A linear axis needs its idler end closed. Datum: the frame's end face, centre line and base; minus is outward. The frame is 60 x 59.5.
- Fixing: M5 threads at ±24.5, heights 13.7 and 52.3. Two 3 mm dowels stand out 4 at ±14, height 3.8.
- Belt tensioner: an M6 screw at height 45.8 draws a fork, 47.6 wide from height 34.6 to 44.6 and 25.4 wide from there to 57, with up to 250 N. Its back moves from +0.5 to -3 and must stop there. Two 4 mm pins at ±17.5, height 39.6, guide it and reach to +8.5.
- Buffer: 26 x 7 pad at height 30, seated at -2, two 4.2 mm stems at ±7; 2.2 kN in a crash.
- G1/8 air port, height 19.6.
- A 37 mm steel strip, top at 59.1, is pressed down by a 5 x 36 x 1.5 plate centred at +2.9.

Loads pass over at height 72. 6,000 a year.

So many seats on one small piece suit a die casting in A380, drilled and tapped from three sides, then painted.

The cap is 10 mm thick with a 6.5 mm deep pocket, so the wall is 3.5 mm. Bosses rise from it. Those of the tension screw and the two pins end at -3, where the fork meets them. The M6 head sinks into a 4.6 mm deep seat, which leaves 2.4 mm of metal under it. The pins are pressed into 3.98 mm reamed holes.

The buffer's pad lies on a raised seat at -2, joined to the boss of the air port.

A bridge on top reaches 5.7 mm over the frame. Two M4 set screws in it press the strip's plate down; their threads are 4.4 mm long. At 65.3 mm the bridge stays well under the passing load. The cap's underside is 0.5 mm above the base, so the frame alone sits on the bed.

The model, in CadQuery:

```python
"""End cap."""

import math
import cadquery as cq

stroke, overrun = 500, 1
width = 60
height = 59.5
floor_t = 7
port_y, port_low, port_high = 24.5, 13.7, 52.3
dowel_y, dowel_z = 14, 3.8
ports = [(s * port_y, z) for z in (port_low, port_high) for s in (-1, 1)]
belt_z = 45.8
slide_x = 556
nose_x = 43
presser_w = 36
presser_room = 60.9
lift, cap_t, cap_top = 0.5, 10, 64.5
bridge_y, bridge_top, bridge_front, bridge_bow, bridge_back = 20.3, 65.3, -7, 3.3, 5.7
cap_set_x, cap_set_y, air_z = 2.8, 11.2, 19.6
cap_seat = 4
tension_seat = 4.6
buffer_z, buffer_w, buffer_t, buffer_h, buffer_stem, buffer_stem_y = 30, 26, 7, 14, 5, 7
buffer_reach = overrun + nose_x + buffer_h
cap_buffer_x = slide_x - stroke - buffer_reach
cap_boss_x = -3
guide_y = 17.5
guide_z = 39.6
guide_seat = 4.5
fork_gap = 16.4
fork_arm = 3
guides = [(y, guide_z) for y in (-guide_y, guide_y)]
stock = 0.4
WAYS = {"+X": (1, 0, 0), "-X": (-1, 0, 0), "+Z": (0, 0, 1)}


def drill(body, side, spots, d, depth, lead=0):
    """Cuts like holes whose mouths face one way. lead: the 45 degree chamfer at the mouth."""
    inward = cq.Vector(*WAYS[side]) * -1
    body = body.cut(cq.Workplane().newObject(
        [cq.Solid.makeCylinder(d / 2, depth, cq.Vector(*spot), inward) for spot in spots]))
    if lead:
        body = body.cut(cq.Workplane().newObject(
            [cq.Solid.makeCone(d / 2 + lead, d / 2, lead, cq.Vector(*spot), inward) for spot in spots]))
    return body


def peg(side, spots, d, h, draft=2.5):
    """Drafted bosses or cored holes: d across at their spots, narrowing toward side."""
    tip = d / 2 - h * math.tan(math.radians(draft))
    return cq.Workplane().newObject(
        [cq.Solid.makeCone(d / 2, tip, h, cq.Vector(*spot), cq.Vector(*WAYS[side])) for spot in spots])


def across(x, way=1):
    """A workplane square to the profile, with z up."""
    return cq.Workplane(cq.Plane(origin=(x, 0, 0), xDir=(0, way, 0), normal=(way, 0, 0)))


def both_sides(half):
    """A half outline that starts and ends beside the vertical axis, with its mirror image."""
    return half + [(-u, v) for u, v in half[::-1]]


def buffer_stems(x):
    return [(x, y, buffer_z) for y in (-buffer_stem_y, buffer_stem_y)]


def cast_bridge():
    bow = (bridge_y ** 2 + bridge_bow ** 2) / (2 * bridge_bow)
    front = (
        across(0, -1)
        .center(0, (cap_top - 2 + bridge_top) / 2)
        .rect(2 * bridge_y, bridge_top - cap_top + 2)
        .extrude(-bridge_front, taper=1.5)
        .intersect(cq.Workplane("XY", origin=(bridge_front + bow, 0, cap_top)).circle(bow).extrude(5, both=True))
    )
    back = (
        across(0)
        .center(0, (height + 0.1 + bridge_top) / 2)
        .rect(2 * bridge_y, bridge_top - height - 0.1)
        .extrude(bridge_back, taper=1.5)
    )
    # room for the presser, wider toward the back by the draft
    draft = bridge_back * math.tan(math.radians(1.5))
    room_y, room_low, room_top = presser_w / 2 + 0.4 + draft, height - 1, presser_room - 0.1 + draft
    room = (
        across(bridge_back, -1)
        .center(0, (room_low + room_top) / 2)
        .rect(2 * room_y, room_top - room_low)
        .extrude(bridge_back, taper=1.5)
    )
    return front.union(back.cut(room))


def cast_end_cap():
    side, pocket = width / 2, cap_t - 3.5
    cap = (
        across(0, -1)
        .center(0, (lift + cap_top) / 2)
        .placeSketch(cq.Sketch().rect(2 * side, cap_top - lift).vertices().fillet(0.8))
        .extrude(cap_t, taper=1.3)  # draft
    )

    boss_y, rim_y, boss = port_y - 6.5, side - 3.3, 6.5
    room = both_sides([(boss_y, floor_t), (boss_y, port_low + boss), (rim_y, port_low + boss), (rim_y, port_high - boss), (boss_y, port_high - boss),
                       (boss_y, belt_z + fork_gap / 2 + fork_arm + 0.6)])
    cap = cap.cut(
        across(0, -1)
        .placeSketch(cq.Sketch().polygon(room + room[:1]).vertices().fillet(2.5))
        .extrude(pocket, taper=3.5)
    )
    cap = cap.union(peg("+X", [(-pocket, 0, belt_z)], 18, pocket + cap_boss_x, 4))
    cap = cap.union(peg("+X", [(-pocket, y, z) for y, z in guides], 8.6, pocket + cap_boss_x, 4))

    # seat of the buffer and boss of the air port
    x, low, high = buffer_w / 2 + 1, buffer_z - buffer_t / 2 - 0.5, buffer_z + buffer_t / 2 + 0.4
    seat = (
        cq.Workplane("XY")
        .moveTo(8, air_z)
        .lineTo(8, low)
        .lineTo(x, low)
        .lineTo(x, high)
        .lineTo(-x, high)
        .lineTo(-x, low)
        .lineTo(-8, low)
        .lineTo(-8, air_z)
        .threePointArc((0, air_z - 8), (8, air_z))
        .close()
        .val()
    )
    cap = cap.union(
        across(-pocket)
        .placeSketch(cq.Sketch().face(seat).vertices("not <Y").fillet(1.5))
        .extrude(pocket + cap_buffer_x, taper=3)
    )
    cap = (
        cap.edges()
        .filter(lambda e: all(abs(p.x + pocket) < 0.001 for p in e.positions([0, 0.3, 1])))
        .fillet(0.6)
    )

    cap = cap.cut(peg("-X", [(0, y, dowel_z + 1.6) for y in (-port_y + 2, port_y - 2)], 4.6, pocket, 4))  # cores in the heavy corners
    cap = cap.union(cast_bridge())
    for spots, d, depth in (([(-cap_t, y, z) for y, z in ports], 8.2, cap_seat - stock), ([(-cap_t, 0, belt_z)], 10.7, tension_seat - stock), ([(-cap_t, 0, air_z)], 8.2, 6)):
        cap = cap.cut(peg("+X", spots, d, depth, 4))
    cap = cap.cut(peg("-X", [(0, y, z) for y, z in ports], 5, 4.5, 4))
    cap = cap.cut(peg("-X", buffer_stems(cap_buffer_x), 3.6, buffer_stem, 4))
    cap = cap.cut(peg("-X", [(cap_boss_x, y, z) for y, z in guides], 3.4, guide_seat - 1, 5))
    return cap


cap = cast_end_cap()
cap = drill(cap, "-X", [(-cap_t, y, z) for y, z in ports], 5.5, cap_t)
cap = drill(cap, "-X", [(-cap_t, y, z) for y, z in ports], 9.1, cap_seat)  # flat-bottomed
cap = drill(cap, "-X", [(-cap_t, 0, belt_z)], 6.6, cap_t + cap_boss_x)
cap = drill(cap, "-X", [(-cap_t, 0, belt_z)], 11.5, tension_seat)  # flat-bottomed
cap = drill(cap, "-X", [(-cap_t, 0, air_z)], 9.728, cap_t + cap_buffer_x, 0.3)  # G1/8 sealing air port
cap = drill(cap, "+X", [(0, y, dowel_z) for y in (-dowel_y, dowel_y)], 3.1, 5, 0.3)
cap = drill(cap, "+X", buffer_stems(cap_buffer_x), 4, buffer_stem + 0.5, 0.3)
cap = drill(cap, "+X", [(cap_boss_x, y, z) for y, z in guides], 3.98, guide_seat + 0.5, 0.3)  # reamed
cap = drill(cap, "+Z", [(cap_set_x, y, bridge_top) for y in (-cap_set_y, cap_set_y)], 4, bridge_top - presser_room + 0.1)  # tapped

result = cap
```
